Gear oil splashes along a motor shaft toward its lip seal, and a part that turns with the shaft at up to 3,000 rpm should throw it off first. It is clamped on a 10 mm journal between the rear face of a pinion, 28.5 mm over its tips, and a shaft shoulder 14 mm across; a key 3 mm wide, its top 6.2 mm from the axis, runs on through it. The seal, 35 mm across in a fixed nose, begins 6.5 mm behind the pinion's rear face, and the space round about is free. Expect 6,000 a year.

It carries no load beyond the clamping, so a disc of 0.8 mm DC01 is enough. It is blanked, dished and notched in the press and zinc plated.

At 30 mm across, the rim stands just outside the pinion's tips, so oil running down the teeth's ends meets the disc before the seal. At 3,000 rpm the rim moves at π x 0.03 x 50 = 4.7 m/s and throws the oil outward.

The disc is dished 2 mm to the rear between radii of 9 and 12.5 mm. The rim therefore stands clear of the tooth ends and oil can escape between them, while 3.7 mm remain to the seal. The dish also stiffens the thin sheet. The middle stays flat where pinion and shoulder clamp it. A 3.1 mm notch in the 10.1 mm bore fits over the key, so the disc can't slip.

The part in FreeCAD (millimetres):

```python
"""Oil flinger."""

from math import atan, sin, tan

import FreeCAD as App
import Part
from FreeCAD import Vector

KEYWAY_TO = 6.4
FLINGER_D, FLINGER_T, FLINGER_BORE, FLINGER_NOTCH, FLINGER_DISH = 30, 0.8, 10.1, 3.1, 2
FLINGER_CONE, FLINGER_BEND_R = (9, 12.5), 2.4


def outline(points):
    """A closed outline through points; a third number rounds that corner."""
    corners = [Vector(point[0], point[1], 0) for point in points]
    path = []
    for i, point in enumerate(points):
        corner = corners[i]
        if len(point) == 3:
            radius = point[2]
            back = (corners[i - 1] - corner).normalize()
            ahead = (corners[(i + 1) % len(corners)] - corner).normalize()
            half = back.getAngle(ahead) / 2
            inward = (back + ahead).normalize()
            path.append((corner + back * (radius / tan(half)),
                         corner + inward * (radius / sin(half) - radius),
                         corner + ahead * (radius / tan(half))))
        else:
            path.append((corner,))
    edges = []
    for i, stop in enumerate(path):
        edges.append(Part.LineSegment(path[i - 1][-1], stop[0]).toShape())
        if len(stop) == 3:
            edges.append(Part.Arc(*stop).toShape())
    return Part.Face(Part.Wire(edges))


def half_section(points):
    """The half section (radius, z) of a round feature."""
    return outline(points).rotated(Vector(0, 0, 0), Vector(1, 0, 0), 90)


def flinger_faces(bore, rim):
    """Front and rear face of the dished disc, each from the bore outward."""
    (foot, top), t, bend = FLINGER_CONE, FLINGER_T, FLINGER_BEND_R
    shift = t * tan(atan(FLINGER_DISH / (top - foot)) / 2)
    return ([(bore, 0), (foot, 0, bend + t), (top, FLINGER_DISH, bend), (rim, FLINGER_DISH)],
            [(bore, t), (foot - shift, t, bend), (top - shift, FLINGER_DISH + t, bend + t), (rim, FLINGER_DISH + t)])


def flinger_notch():
    """The pinion's key drives the flinger by this notch in its bore."""
    side = FLINGER_NOTCH / 2
    return [(0, -side, 0.4), (KEYWAY_TO, -side, 0.4), (KEYWAY_TO, side, 0.4), (0, side, 0.4)]


front, rear = flinger_faces(FLINGER_BORE / 2, FLINGER_D / 2)
flinger = half_section(front + rear[::-1]).revolve(Vector(0, 0, 0), Vector(0, 0, 1), 360)
notch = outline(flinger_notch()).translated(Vector(0, 0, -FLINGER_T)).extrude(Vector(0, 0, 2 * FLINGER_T))

result = flinger.cut(notch).removeSplitter()
Part.show(result)
```
